- Fixed half of a swivel in a pool cleaner's floating cable. It keeps the cable from twisting up.
- Datum: its cable end, along the axis.
- Cable end: an M20 × 1.5 gland with a 9 mm thread and a 24 mm hexagon; behind it a 14 mm crimp ring reaches to 15 mm.
- Slip ring: 22 mm across, from 46 to 74 mm; it must not turn.
- Bearing, 37 × 7 mm, from 84.5 mm, then a 37 × 7 mm lip seal. A turning flange, 28.6 mm across, starts at 82.5 mm.
- A cap closes the far end at 100 mm, with a spigot 1.5 mm deep.
- Cable pull in use: below 20 N. Depth: up to 5 m.
- It lies in full sun at the surface; 40,000 a year.

Sun and chlorine point to ASA, and the hollow shape to a moulding. The body is 38 mm across with a 2.5 mm wall, and widens to a 42 mm bell round the bearing.

Moulded bores need draft, which a bearing can't sit in. So both ends are moulded with stock and machined: the bell is bored to 36.94 mm, 0.06 mm under the bearing, and the seal shares that bore. The cable end is faced and tapped, so the gland's ring seals on a flat.

Four ribs inside stop the slip ring at 46 mm. Above them, four thinner ones, 10 mm long, grip it with up to 0.08 mm of press on each side, so it can't turn with the rotor. Between the ribs, the crimp ring and wires have room.

Twelve short ribs stand round the bell and bring it to 44 mm.

CAD program (FreeCAD, mm):

```python
"""Swivel housing. A gland goes into its closed end, and bearing and seal into its ribbed bell; four ribs inside hold the slip ring."""

import math

import FreeCAD as App
import Part
from FreeCAD import Vector

WALL = 2.5
DRAFT = 0.7
CORNER_R = WALL / 2
BEARING_W = 7
SWIVEL_D = 38
BELL_D = 42
SWIVEL_L = 100


def block(at, width, length, height, draft=DRAFT):
    """A drafted block, width along X, that grows from at along Z; a negative height grows against it."""
    x, y, z = at
    inset = abs(height) * math.tan(math.radians(draft))
    wires = []
    for dx, dy, level in [(width / 2, length / 2, z), (width / 2 - inset, length / 2 - inset, z + height)]:
        wires.append(Part.makePolygon([
            Vector(x - dx, y - dy, level),
            Vector(x + dx, y - dy, level),
            Vector(x + dx, y + dy, level),
            Vector(x - dx, y + dy, level),
            Vector(x - dx, y - dy, level),
        ]))
    return Part.makeLoft(wires, True, True)


def turned(profile):
    """A solid of revolution about Z from (r, z) corners."""
    points = [Vector(x, 0, z) for x, z in profile]
    face = Part.Face(Part.makePolygon(points + points[:1]))
    return face.revolve(Vector(0, 0, 0), Vector(0, 0, 1), 360)


def corners(part, levels):
    """The round edges of a part that lie at the given heights."""
    return [e for e in part.Edges
            if isinstance(e.Curve, Part.Circle)
            and any(abs(e.CenterOfMass.z - z) < 0.001 for z in levels)]


CAP_SPIGOT = 1.5
SLIP_RING_Z = 46
SWIVEL_SEAT = SWIVEL_L - CAP_SPIGOT - 2 * BEARING_W
HOUSING_BORE = 36.94
GLAND_D = 20

r, bell, bore, thread, shoulder = SWIVEL_D / 2, BELL_D / 2, HOUSING_BORE / 2, GLAND_D / 2, SWIVEL_SEAT - 2
housing = turned([(thread, 0), (12.9, 0), (13.1, 9), (r - 0.9, 12), (r, shoulder - 2), (bell - 0.2, shoulder), (bell, SWIVEL_L), (bore + 0.5, SWIVEL_L), (bore, SWIVEL_L - 0.9),
                  (bore, SWIVEL_SEAT), (16.5, SWIVEL_SEAT), (15.6, 14), (thread, 11.5)])
housing = housing.makeFillet(CORNER_R, corners(housing, (9, 14, shoulder - 2)))

ribs = []
for i in range(4):
    for rib in (block((13.6, 0, 11.5), 7, 2.5, SLIP_RING_Z - 11.5, 0.55),
                block((14, 0, SLIP_RING_Z), 6.16, 1.7, 10, 0.55)):
        ribs.append(rib.rotated(Vector(0, 0, 0), Vector(0, 0, 1), i * 90))
for i in range(12):
    rib = block((bell - 0.2, 0, SWIVEL_L), 2.4, 3, -12.5)
    ribs.append(rib.rotated(Vector(0, 0, 0), Vector(0, 0, 1), i * 30))

result = housing.multiFuse(ribs).removeSplitter()
Part.show(result)
```
